An oil level gauge is bolted to the end of a transformer's conservator, and the joint between them needs a seal. The gauge's flange has a recess 120.5 mm across and 3 mm deep. The flat steel plate opposite has a 96 mm hole for the float, and the recess is open toward it. Four M10 studs outside the recess pull flange and plate together until they touch. The seal must hold mineral oil at well under 1 bar from -25 to 90 °C, and must not spread into the hole, where the float's arm is put through. One for each of 150 transformers a year.

The metal faces close to a fixed 3 mm, so the seal's own thickness sets its squeeze. Nitrile rubber stands mineral oil over this range, and a flat ring is die-cut from 4 mm sheet with a simple steel-rule die. From 4 to 3 mm is a squeeze of a quarter.

The outside is 120 mm, which drops into the 120.5 recess and centres the ring without glue. The bore is 106 mm, so the ring is 7 mm wide. Rubber keeps its volume: squeezed to 3 mm and held by the recess outside, it spreads inward to a bore of about 101 mm. That stays clear of the 96 mm hole. The ring fills about 80% of the room over the plate, so the studs can always close the metal faces and don't rely on the rubber for their tightness.

CAD program (build123d, mm):

```python
"""Gauge gasket."""

from math import cos, radians, sin
from build123d import *

GASKET = 3
SQUEEZE = 1
GAUGE_SEAL = (120, 106, 96)


def polar(radius, angle):
    return radius * cos(radians(angle)), radius * sin(radians(angle))


def bolt_circle(circle, count=4, start=None):
    """Evenly spaced places, astride the x axis unless a first angle is given."""
    return [polar(circle / 2, (180 / count if start is None else start) + 360 * k / count) for k in range(count)]


def flange(thick, bore, size, corner=None, circle=0, hole=0, count=4, start=None, sunk=0):
    """A flange, gasket or blank: square with round corners, or round if corner is None."""
    with BuildPart() as part:
        with BuildSketch(Plane.XY.offset(-sunk)):
            RectangleRounded(size, size, corner) if corner else Circle(size / 2)
            if bore:
                Circle(bore / 2, mode=Mode.SUBTRACT)
            if hole:
                with Locations(*bolt_circle(circle, count, start)):
                    Circle(hole / 2, mode=Mode.SUBTRACT)
        extrude(amount=thick)
    return part.part


def gasket(gap, bore, size, inset=1, **face):
    """As cut: the faces that close on the gap squeeze it by a fifth to a quarter."""
    return flange(gap + SQUEEZE, bore, size - 2 * inset, sunk=SQUEEZE / 2, **face)


seal = GAUGE_SEAL

outer, bore, _ = seal

result = gasket(GASKET, bore, outer, inset=0)
```
